Inside a hollow welded bridge that carries 1.43 kN m of twist, four of these keep the section in shape, two of them at its open ends. Sizes are from the beam's centreline and back from its rail seats: in front lies a trough 215 mm wide outside, 45 deep, with 15 mm corner radii, flanked by rail bars whose undersides are 11.5 back and are welded from behind; the top and bottom plates' inner faces are at ±129.5. From 80 back, a 6 mm cover lies inside those plates; its outside leaves the top at 112 back, slopes at 50° to the horizontal to 210 back, and has 8 mm inside bend radii. The shop needs 48 a year.

A thin-walled box under twist goes out of square unless something holds its corners. A flat diaphragm does that with the least work: one 6 mm blank of S235, cut by laser, with no bends and no holes. Left solid, the same piece also closes the box's ends, but for small gaps at the rail bars.

The outline touches every wall. It steps in by 6 mm where the cover begins, follows the cover's slope and bends inside, and has a notch that fits round the trough. So it also serves as a template that sets the trough and the cover to each other before welding.

Only at the rail bars does it hold back. It stops 19.5 mm behind the seats, 8 mm clear of the bars, so that their weld can run past it.

The part in OpenSCAD (millimetres):

```openscad
// Bridge rib. The origin is on the beam's centreline, level with the rail seats; -y runs back from them, and -x is up.

$fn = 96;

WIDTH = 270;
HEIGHT = 110;
TROUGH_DEPTH = 40;
TROUGH_R = 10;
SKIM = 0.5;  // ground off a welded beam wherever it seats
TROUGH_T = 5;
PLATE_T = 6;
BAR_T = 12 - SKIM;
END_CLEAR = 8;
LIP_W = TROUGH_T - SKIM;
BACK_DEPTH = 100;
BACK_LAP = 30;
BACK_KNEE = 2;
BACK_SLOPE = 50;
BACK_R = 8;
RAIL_W = 28;

TROUGH_X = WIDTH / 2 - RAIL_W - LIP_W;

// The bridge's top and bottom plates stand SKIM proud of its width.
BACK_X = WIDTH / 2 + SKIM - PLATE_T;
BACK_Z = -HEIGHT - BACK_DEPTH;
KNEE_Z = -HEIGHT - BACK_KNEE;
LAP_Z = BACK_LAP - HEIGHT;
RIDGE_X = (KNEE_Z - BACK_Z) * tan(BACK_SLOPE) - BACK_X;

RIB_TOP = -BAR_T - END_CLEAR;

function mitre(inset, angle) = inset * tan(angle / 2);

// The corners of the back's outside, or of a face so far inside it.
function back_line(inset, top) =
    let (x = BACK_X - inset, z = BACK_Z + inset)
    [
        [-x, top],
        [-x, KNEE_Z + mitre(inset, BACK_SLOPE)],
        [RIDGE_X + mitre(inset, 90 - BACK_SLOPE), z],
        [x, z],
        [x, top]
    ];

// The trough's outside, open past the rib's top.
module trough_outside() {
    x = TROUGH_X - TROUGH_R;
    z = -TROUGH_DEPTH + TROUGH_R;
    offset(r = TROUGH_R + TROUGH_T)
        translate([-x, z])
            square([2 * x, RIB_TOP - z]);
}

module rib_shape() {
    difference() {
        union() {
            // between the top and bottom plates
            translate([-BACK_X, LAP_Z])
                square([2 * BACK_X, RIB_TOP - LAP_Z]);
            // inside the back, drawn through the centres of its bends
            offset(r = BACK_R)
                polygon(back_line(PLATE_T + BACK_R, LAP_Z));
        }
        trough_outside();
    }
}

module bridge_rib() {
    linear_extrude(PLATE_T)
        rib_shape();
}

bridge_rib();
```
